Two hand-adjusted slides on a welding carriage each need a nut that turns an M10 × 1.5 steel screw's rotation into movement, so 600 are made a year. From the screw's axis, the aluminium saddle offers a pocket 18.4 mm wide and 20.05 mm long with corners of 3.2 mm radius and a roof 9.3 mm up, while the slide body's trough below is 20 mm wide and 8.5 mm deep. The pocket opens 2 mm above the axis, and a way for the screw, 11.5 mm wide, cuts through its end walls up to 5.7 mm above the axis. The screw's height and side position vary a little from slide to slide and must not bind, the saddle should follow the knob with hardly any lost motion, and a hard turn of the knob against the end stop pushes with about 600 N; the thread is greased, but fine dust gets in.

The nut must be tight along the screw and loose across it. It is 20 mm long in a pocket of 20.05 mm, so lost motion there is 0.05 mm. The thread adds its own play, 0.02 to 0.2 mm along the screw with the usual 6H and 6g tolerances. At worst that makes 0.25 mm, or 60° of the knob, which is more than hardly any. So the nuts are tapped first, and the screws' designer is asked to have each screw's thread cut to fit its nut with 0.02 to 0.05 mm of end play, which is 0.035 to 0.085 mm on the pitch diameter. Nut and screw then stay together as a pair. That leaves at most 0.1 mm between screw and saddle, or 24° of the knob. The model below shows a plain bore where the thread goes. Across, it is 18 mm wide in 18.4 mm, and it reaches from 8.2 mm below the axis to 9 mm above, 0.3 mm short of trough and roof. It settles on the screw's own axis and needs no screws of its own: the pocket's sides keep it from turning.

Brass C360 runs well on steel and machines quickly. The block is milled from bar and tapped through. Its corners have a radius of 3.3 mm, slightly more than the pocket's, so the flat faces seat first.

Twenty millimetres hold 13 turns of thread with about 23 mm² of flank each. At 600 N the mean pressure is 600 / 300 = 2 MPa, low enough for greased brass with some dust in it.

The end turns carry more. The nut pushes the saddle only above the screw's way, on a band 11.4 mm wide and 3.3 mm high: 600 / 38 = 16 MPa, easy for the aluminium. But the band's middle lies 7.35 mm above the axis, and 600 N there make a moment of 4.4 N m. Over 20 mm of thread it presses across the screw with up to 6 × 4400 / 20² = 66 N/mm, or 100 N on the last turn, whose flank measures 4.2 mm² seen from the side: some 24 MPa. Brass yields above 120 MPa, so a hard turn against the stop does no harm, but it is no pressure to work at in dust; ordinary setting pushes with much less.

The model, in CadQuery:

```python
"""Slide nut. Origin on the screw's axis, halfway along the nut; z runs along the screw, y up toward the pocket's roof."""

import cadquery as cq

SLIDE_NUT = (18, (-8.2, 9), 20)
LEAD_D = 10  # M10 x 1.5, drawn plain; the screw is cut to fit its nut with 0.02 to 0.05 end play

wide, high, long = SLIDE_NUT
nut = (
    cq.Workplane("XY", origin=(0, high[0], 0))
    .box(wide, high[1] - high[0], long, centered=(True, False, True))
    .edges("|Y")
    .fillet(3.3)
    .faces(">Z")
    .workplane(origin=(0, 0, 0))
    .hole(LEAD_D)
)

result = nut
```
